Each of the 52 cells in our hydrogen stack needs a thin insulating frame between the membrane's border and the next plate. It is the hard stop that sets the squeeze of a carbon felt, 108 × 141 mm and 0.4 mm thick. The felt must lose 29% of its thickness, and contacts take up 0.016 mm of the same gap. Frames and felts are paired within 0.01 mm.

The cell is 162 mm square. From its centre, x to the rear, y up, rubber lips in 1.8 mm grooves reach past the frame to the membrane, and lean on the frame's edges at 30 bar. Their centre lines are:
- 111 × 144 mm round the felt, with ears of 8 mm radius round (-67, 53) and (67, -53)
- 12.5 × 106 mm round (-67, -14) and (67, 14)

Dowels of 4 mm stand at (-71, 69), (71, -69) and (65, 75); the frame must fit only one way. It carries about 90 kN on as little as 3,450 mm², in wet hydrogen at 70 °C. Yearly need: 10,400.

The felt has to end at 0.284 mm; with 0.016 for the contacts, the frame is 0.3 mm thick. At 10,400 a year, die-cutting bare film is the cheap route, and each frame is gauged to find its felt.

The load gives up to 90,000 / 3,450 = 26 MPa. I choose polyetherimide because it is stiff, creeps little at 70 °C and stands hot water. The remaining creep has to be tested.

The openings for the lips stand 1.1 mm outside their centre lines: half a groove plus 0.2 mm. The lips pass freely, yet have an edge close behind them when pressure pushes them outward. This gives a middle window of 113.2 × 146.2 mm with two ears, and two side openings of 14.7 × 108.2 mm. The webs between them are 3 to 4 mm wide.

One dowel hole is a close 4.2 mm. The opposite one is a slot, 5.2 mm long toward the first, so small errors in length don't buckle the film. The third, 5.2 mm, only prevents wrong laying.

The model, in OpenSCAD:

```openscad
// Cathode frame.

$fn = 96;

CELL = 162;
FRAME_R = 1;
CATHODE_FRAME_T = 0.3;
ACTIVE_W = 107;  // the cell's active area, 150 cm2
ACTIVE_H = 140;
WINDOW_R = 2;
LIP_LAP = 2;
DOWEL_X = 71;  // the pair, from the stack's axis
DOWEL_Y = 69;
KEY_X = 65;  // the third
KEY_Y = 75;
DOWEL_HOLE = 4.2;  // the first hole, and the width of the second
DOWEL_SLOT = 5.2;  // the films' second hole is this long toward the first, and their third this wide
PORT_X = -67;
GAS_PORT_Y = 53;
WATER_SLOT_Y = [13, -41];
WATER_SLOT_W = 8.5;
WATER_SLOT_L = 48;
GAS_MANIFOLD_D = 6;
GROOVE_W = 1.8;
LIP_PLAY = 0.2;  // the frames stand back this far from a lip's groove
RING_OFFSET = 2;  // from a manifold's edge to the middle of the lip that shuts it off
EAR_OFFSET = 5;  // and of the one that takes it in
SEAL_BEND = 2.5;  // least radius at the middle of a lip or bead
EAR_R = GAS_MANIFOLD_D / 2 + EAR_OFFSET;
LIP_BERTH = GROOVE_W / 2 + LIP_PLAY;  // from the middle of a lip to the frame behind it
WATER_MIDDLE = (WATER_SLOT_Y[0] + WATER_SLOT_Y[1]) / 2;  // over both slots of one side
WATER_SPAN = WATER_SLOT_Y[0] - WATER_SLOT_Y[1] + WATER_SLOT_L;

DOWELS = [[-DOWEL_X, DOWEL_Y], [DOWEL_X, -DOWEL_Y], [KEY_X, KEY_Y]];


module both_halves() {
    children();
    rotate(180) children();
}

module rounded_rectangle(w, h, r) {
    offset(r = r) square([w - 2 * r, h - 2 * r], center = true);
}

// A slot along x, its length taken between the centres of its ends.
module slot(length, width) {
    hull()
        for (x = [-length / 2, length / 2])
            translate([x, 0]) circle(d = width);
}

module water_manifolds() {
    both_halves()
        for (y = WATER_SLOT_Y)
            translate([PORT_X, y]) rotate(90) slot(WATER_SLOT_L - WATER_SLOT_W, WATER_SLOT_W);
}

module gas_manifolds() {
    both_halves()
        translate([PORT_X, GAS_PORT_Y]) circle(d = GAS_MANIFOLD_D);
}

module film() {
    difference() {
        rounded_rectangle(CELL, CELL, FRAME_R);
        water_manifolds();
        gas_manifolds();
        translate(DOWELS[0]) circle(d = DOWEL_HOLE);
        translate(DOWELS[1]) rotate(-atan2(DOWEL_Y, DOWEL_X)) slot(DOWEL_SLOT - DOWEL_HOLE, DOWEL_HOLE);
        translate(DOWELS[2]) circle(d = DOWEL_SLOT);
    }
}

module window(grown) {
    rounded_rectangle(ACTIVE_W + 2 * grown, ACTIVE_H + 2 * grown, WINDOW_R + grown);
}

// What the middles of the cathode's lips enclose, grown all round: the felt with an ear round each gas manifold, and the water manifolds.
module cathode_lips(grown = 0) {
    ring = 2 * (RING_OFFSET + grown);
    root_r = SEAL_BEND - grown;  // where the ears leave the window

    offset(r = -root_r) offset(delta = root_r) {
        window(LIP_LAP + grown);
        both_halves()
            translate([PORT_X / 2, GAS_PORT_Y]) slot(-PORT_X, 2 * (EAR_R + grown));
    }
    both_halves()
        translate([PORT_X, WATER_MIDDLE])
            rounded_rectangle(WATER_SLOT_W + ring, WATER_SPAN + ring, SEAL_BEND + grown);
}


linear_extrude(CATHODE_FRAME_T)
    difference() {
        film();
        cathode_lips(LIP_BERTH);
    }
```
